During assembly and service the lift ram stands on a ball seat with nothing holding its top. We need a part that stops it from falling over then, but never touches it in work, when the ram finds its own line. One per vehicle, 30 a year.

The barrel is 95 in diameter. Its axis is 95 behind the flat rear face of a mast cross tie, which has two M10 threads 58 either side of the axis. The ball seat is 880 below these threads, the barrel's top 640 above. Allow for a 200 N push at the top. In work the barrel may wander by up to 4 mm.

The tie's face goes on for 75 above the threads and 45 below. The carriage passes 180 behind the face. The ram is put in from above. A breather is screwed into the barrel's rear, 535 above the threads, and sticks out 14.

A loose ring around the barrel does the job: it catches the ram whichever way it leans, and otherwise stays clear. I fold it from one piece of 6 mm S235, as an angle with a hole in its upper leg.

The hole is 107, which leaves 6 all round, more than the 4 that the barrel may wander. The ring sits about 57 above the screws, so a 200 N push at the top becomes 200 × 1,520 / 937 = 324 N there. Pushed sideways, 95 from the tie, that loads the two screws with 324 × 95 / 116 = 265 N each as a couple. Pushed away from the tie is worse: the leg then pries on its lower edge, 25 below the screws and 82 below the ring, and pulls each screw with 324 × 82 / 25 / 2 = 531 N. That is still little for an M10.

The part is 156 wide, which leaves 24.5 beside the hole. The upper leg reaches 165 back, 15 short of the carriage. The other leg lies flat on the tie, with two 11 mm holes. The closed ring drops over the standing ram before the breather is screwed in: with it the barrel measures 95 + 14 = 109 across, 2 more than the hole. In service too, the breather comes out before the ring is lifted off.

The model, in CadQuery:

```python
"""Ram stay, drawn where it sits in the vehicle: z is the height over the floor, and y runs to the rear.

The tie's rear face is at y = 1290, the ram's axis at x = 0, y = 1385, and the two threads are at z = 945.
"""

import cadquery as cq

SIDES = (1, -1)  # right, left
PASS = {3: 3.4, 4: 4.5, 5: 5.5, 6: 6.6, 8: 9, 10: 11, 12: 13.5, 16: 17.5}  # clearance holes, ISO 273
POST_Y = 1290
RAM_Y = 1385
BARREL_D = 95
STAY_Z, STAY_PLAY, STAY_FIXES = 1005, 6, [(s * 58, 945) for s in SIDES]

result = (
    cq.Workplane("YZ")
    .polyline([
        (RAM_Y + 70, STAY_Z),
        (POST_Y, STAY_Z),
        (POST_Y, STAY_Z - 85),
        (POST_Y + 6, STAY_Z - 85),
        (POST_Y + 6, STAY_Z - 6),
        (RAM_Y + 70, STAY_Z - 6),
    ])
    .close()
    .extrude(78, both=True)
    .edges(cq.selectors.NearestToPointSelector((0, POST_Y + 6, STAY_Z - 6)))
    .fillet(8)
    .edges("|X and <Y and >Z")
    .fillet(8 + 6)
    .faces(">Z")
    .workplane(origin=(0, RAM_Y, STAY_Z))
    .hole(BARREL_D + 2 * STAY_PLAY, 6)
    .faces("<Y")
    .workplane(origin=(0, POST_Y, 0))
    .pushPoints(STAY_FIXES)
    .hole(PASS[10], 6)
)
```
